- A hand grip for the stern of a portable survey boat.
- Stands on a flat panel 3.04 mm thick. Datum: the panel's top, midway between two 6.6 mm holes 62 mm apart.
- A sealing nut, M6 and 5.2 mm high, sits above the panel at each hole. A locking M6 nut up to 8 mm high sits below.
- A capped socket 24 mm across and 2.5 mm high lies 18 mm aft of the datum; fingers pass over it.
- Upward pull: up to 172 N, the whole laden boat.
- Wet hands, fresh water and weather.
- One per boat, 100 a year.

One bent rod does the whole job, with no welds to corrode. I use 1/4 inch (6.35 mm) rod in 316 stainless, which is just thick enough for an M6 thread to be cut on its ends.

The bar's centre is 28 mm above the panel, leaving 28 − 3.2 = 24.8 mm beneath it for fingers. Between the legs there are 55.6 mm. The bends have a 15 mm radius, which leaves 32 mm of the bar straight.

With 172 N at mid-span, and the bar taken as simply supported, bending is 172 × 62 / 4 = 2,670 N mm. Over a section modulus of 25.1 mm³ that is 106 MPa, about half of 316's yield.

Each leg reaches 12 mm below the panel's top, through panel and lower nut. The thread is 19 mm long, so it also runs 7 mm above the panel for the sealing nut.

The part in CadQuery (millimetres):

```python
"""Stern handle."""

import cadquery as cq

ROD = 6.35
HANDLE_SPAN = 62
HANDLE_H = 28
HANDLE_R = 15
HANDLE_LEG = 12
HANDLE_THREAD = 19


def bent_loop(height, leg):
    """A U of rod across Y, from leg below z = 0."""
    half = HANDLE_SPAN / 2
    path = (
        cq.Workplane("YZ")
        .moveTo(-half, -leg)
        .lineTo(-half, height - HANDLE_R)
        .tangentArcPoint((-half + HANDLE_R, height), relative=False)
        .lineTo(half - HANDLE_R, height)
        .tangentArcPoint((half, height - HANDLE_R), relative=False)
        .lineTo(half, -leg)
    )
    return cq.Workplane("XY", origin=(0, -half, -leg)).circle(ROD / 2).sweep(path)


thread_cut = (
    cq.Workplane("XY", origin=(0, 0, -HANDLE_LEG))
    .rarray(1, HANDLE_SPAN, 1, 2)
    .circle(ROD)
    .circle(3)  # M6
    .extrude(HANDLE_THREAD)
)
handle = bent_loop(HANDLE_H, HANDLE_LEG).cut(thread_cut)

result = handle
```
